This is the grip by which a 680 g power supply is drawn out of a server, against a stiff socket. The worst pull is 150 N straight out, on the middle of the grip, and it must not bend for good.

It stands on a 0.8 mm steel panel. Take the panel's outer face as datum. Two 3.2 mm holes, one 30 mm above the other, take M3 × 6 screws from inside. The flange of the mains inlet starts 4.4 mm to one side of the line through the holes. Nothing may reach more than 30 mm out from the panel, and a hooked finger must fit behind the grip.

It is handled often, in dry indoor air, and should be black. Quantity: 60,000 a year.

A U of round rod does this with one piece and no welds. I take 5 mm mild steel S235, bent, tapped at both ends and powder coated, with threads and end faces masked.

With 150 N in the middle of the 30 mm span, the moment is at most 150 × 30 / 4 = 1125 N·mm. The rod's section modulus is 12.3 mm³, so the stress is 92 MPa, well under 235 MPa.

The grip stands 26 mm out, which leaves 21 mm behind it and 25 mm between the legs: room for one finger. The rod's side is 1.9 mm clear of the inlet's flange. The bends have a centreline radius of 8 mm, 1.6 rod diameters, which a plain bending tool manages. Each end is bored 7 mm deep for M3; the screw enters 5.2 mm, so it clamps the panel before it reaches the bottom.

The part in OpenSCAD (millimetres):

```openscad
// Handle.

$fn = 96;

M3 = 3;
HANDLE_D = 5;
HANDLE_OUT = 26;
HANDLE_SPAN = 30;
HANDLE_RADIUS = 8;
HANDLE_THREAD = 7;

eps = 0.01;

out = HANDLE_D / 2 - HANDLE_OUT;
half = HANDLE_SPAN / 2;

module leg() {
    translate([out + HANDLE_RADIUS - eps, 0, half])
        rotate([0, 90, 0])
            cylinder(d = HANDLE_D, h = -out - HANDLE_RADIUS + eps);
}

module bend() {
    translate([out + HANDLE_RADIUS, 0, half - HANDLE_RADIUS])
        rotate([90, 0, 0])
            rotate(90)
                rotate_extrude(angle = 90)
                    translate([HANDLE_RADIUS, 0])
                        circle(d = HANDLE_D);
}

module handle() {
    for (side = [0, 1])
        mirror([0, 0, side]) {
            leg();
            bend();
        }
    translate([out, 0, 0])
        cylinder(d = HANDLE_D, h = 2 * (half - HANDLE_RADIUS + eps), center = true);
}

module holes() {
    for (z = [-half, half])
        translate([-HANDLE_THREAD, 0, z])
            rotate([0, 90, 0])
                cylinder(d = M3, h = HANDLE_THREAD + eps);
}

difference() {
    handle();
    holes();
}
```
